Coal that drops off the belt must not roll in among the hoses under our carrier's deck. Please design the screen for the conveyor side. It also ties the deck to the two arms that reach out to the conveyor rail.

Heights are from the floor. The deck's underside is at 440 mm. The two arms are 45 x 45 mm steel box tubes with 9 mm corner radii. They run straight out through the screen, their centres at 342.5 mm and 405 mm apart along the carrier. The screen goes on over their free ends before the rail beam is welded across them.

Radars look out past both ends, so stay within 60 mm of the front arm's centre and 120 mm of the rear one's. Keep 110 mm clear of the floor. Expect lumps of 60 mm, and hosing down. Under the deck the hoses hang no lower than 140 mm, and the sensor leads no lower than 128 mm. We need five a year.

This is a flat screen with two holes, so it is one laser-cut plate of S355. That welds straight to the steel arms and deck, and is painted with them. At 3 mm it takes knocks from coal lumps and still welds easily to thicker steel.

It measures 560 x 316 mm. The top edge meets the deck at 440 mm, and the bottom hangs at 124 mm, above the floor limit. A 60 mm lump on the floor can still roll under it, but passes 128 - 60 = 68 mm below the lowest lead. Coal heaped on the floor could reach the leads, so heaps must be cleared away before they are 128 mm high. The ends stand 47 mm ahead of the front arm's centre and 108 mm behind the rear one's, inside the radars' limits.

The arms pass through closed windows rather than open notches, so that the weld can run all round each tube. Each window is 47 mm square with 10 mm corners, 1 mm clear of the tube all round. A close fit of 45.1 mm would be too tight: the tube may be 0.5 mm oversize, and 0.1 mm of play leaves nothing for that or for the spacing of the welded arms, so the plate would not slide on. At 47 mm, even the largest tube has 47 - 45.5 = 1.5 mm of play. The weld fills the gap. All cut edges are broken 0.3 mm, so that paint holds on them.

CAD program (CadQuery, mm):

```python
"""Skirt, drawn lying flat: x runs toward the carrier's rear, with the arms' centres at -90 and 315, and y is the height above the floor."""

import cadquery as cq

EDGE_BREAK = 0.3  # all open cut edges are broken by hand with a belt file before coating; drawn on the large sheets and plates
CROSS_TUBES = (-560, -90, 315, 700)
ARM_TUBE = (45, 45, 6)
BODY_Z = 440
LIGHT = (45, 45, 3)
SKIRT_Y = (-137, 423)
SKIRT_Z = 124
SKIRT_T = 3
WINDOW_GAP = 1  # round each arm, so that the plate slides on; the weld fills it
GUIDE_Z = 275
GUIDE_BEAM = (100, 45, 3)

GUIDE_ARM_Z = GUIDE_Z + GUIDE_BEAM[1] + LIGHT[1] / 2

half = LIGHT[0] / 2 + WINDOW_GAP
windows = (
    cq.Workplane("XY")
    .pushPoints([(y, GUIDE_ARM_Z) for y in CROSS_TUBES[1:3]])
    .rect(2 * half, 2 * half)
    .extrude(SKIRT_T)
    .edges("|Z")
    .fillet(1.5 * ARM_TUBE[2] + WINDOW_GAP)
)
skirt = (
    cq.Workplane("XY", origin=(SKIRT_Y[0], SKIRT_Z, 0))
    .box(SKIRT_Y[1] - SKIRT_Y[0], BODY_Z - SKIRT_Z, SKIRT_T, centered=False)
    .cut(windows)
    .faces("|Z")
    .edges()
    .chamfer(EDGE_BREAK)
)

result = skirt
```
